The pilot's camera on a drone turns by hand on a small fixed pivot above an arm. This part is that pivot's base. Five a year.

Datum: x along the arm, z up from the arm's axis, the pivot at x = y = 0.

- It sits on a clamp's flat top, 8 × 40 mm, at z = 15. Two M3 studs rise at y = ±16 and take nuts 5.5 mm across flats, tightened to about 200 N.
- The turning bracket rests on it at z = 27, pressed down with 90 N by an M3 screw on the pivot's axis.
- That screw ends at z = 18.3. Its lock nut, 5.5 mm across flats and 4 mm high, must be held without a spanner.
- The bracket must turn 90° and stop at both ends. A lug under it, 50° wide, hangs 3 mm below z = 27, between radii 7 and 11 mm. It starts centred on −x and moves anticlockwise, seen from above.
- Light; no loose pieces once fitted.

A nut pocket, a bearing face and two stops in one small piece suit powder printing in PA12, which needs no tooling for five a year.

A turret 22 mm across rises from the clamp to z = 27. Its nut pocket opens downwards, 5.9 mm across flats and 8 mm deep. Once the foot is on its clamp, the nut can't fall out, and the screw's end still has room. But the pocket is loose, and a free nut would drop 4 mm onto the clamp before the screw is in. The screw would then reach only 0.7 mm into it, too little to catch surely. So the nut is glued in before the foot is fitted: with the foot upside down, it lies against the roof while a drop of epoxy sets on its flats, clear of the thread. A 4 mm roof above the nut carries the 90 N.

The stops are the two ends of a recess in the turret's rim. It spans 140°, which is the lug's 50° plus 90° of travel. It is 3.5 mm deep and starts at radius 6.5 mm, so the lug has 0.5 mm of air below and inside and touches only at the ends.

Two ears, 12 mm wide and 5 mm thick, reach out over the studs. The holes are 3.6 mm, with some room for the print's tolerance.

CAD program (CadQuery, mm):

```python
"""Camera foot. Its turret traps the pivot's nut; the ends of the recess in its rim stop the bracket's lug."""

import math
import cadquery as cq

M3_PRINTED = 3.6
NUT_FLATS = 5.5
CLAMP_W = 40
CLAMP_BACK = 15
CLAMP_SCREWS = 32
CAMERA_AHEAD = 90
EAR_T, EAR_W, TURRET_D, TURRET_Z, TURRET_ROOF, NUT_PLAY = 5, 12, 22, 27, 4, 0.4
LUG_R, LUG_H, LUG_ARC, LUG_PLAY = 7, 3, 50, 0.5


def polar(r, degrees):
    return r * math.cos(math.radians(degrees)), r * math.sin(math.radians(degrees))


def clamp_holes(stations):
    return [(x, side * CLAMP_SCREWS / 2) for x in stations for side in (-1, 1)]


def slew_sector(z, inner, outer, start, end):
    """Part of a ring round the bracket's pivot, between two angles."""
    middle = (start + end) / 2
    return (
        cq.Workplane("XY", origin=(0, 0, z))
        .moveTo(*polar(inner, start))
        .lineTo(*polar(outer, start))
        .threePointArc(polar(outer, middle), polar(outer, end))
        .lineTo(*polar(inner, end))
        .threePointArc(polar(inner, middle), polar(inner, start))
        .close()
    )


recess = slew_sector(
    TURRET_Z, LUG_R - LUG_PLAY, TURRET_D, 180 - LUG_ARC / 2, 180 + LUG_ARC / 2 + CAMERA_AHEAD
).extrude(-LUG_H - LUG_PLAY)
turret = cq.Workplane("XY", origin=(0, 0, CLAMP_BACK)).circle(TURRET_D / 2).extrude(TURRET_Z - CLAMP_BACK)
# the nut is glued against this pocket's roof before the foot is fitted
nut_pocket = (
    cq.Workplane("XY", origin=(0, 0, CLAMP_BACK))
    .polygon(6, (NUT_FLATS + NUT_PLAY) / math.cos(math.pi / 6))
    .extrude(TURRET_Z - TURRET_ROOF - CLAMP_BACK)
)
screw_holes = (
    cq.Workplane("XY", origin=(0, 0, CLAMP_BACK))
    .pushPoints([(0, 0), *clamp_holes([0])])
    .circle(M3_PRINTED / 2)
    .extrude(TURRET_Z - CLAMP_BACK)
)

foot = (
    cq.Workplane("XY", origin=(0, 0, CLAMP_BACK))
    .rect(EAR_W, CLAMP_W + 2)
    .extrude(EAR_T)
    .edges("|Z")
    .fillet(3)
    .union(turret)
    .cut(recess)
    .cut(nut_pocket)
    .cut(screw_holes)
)

result = foot
```
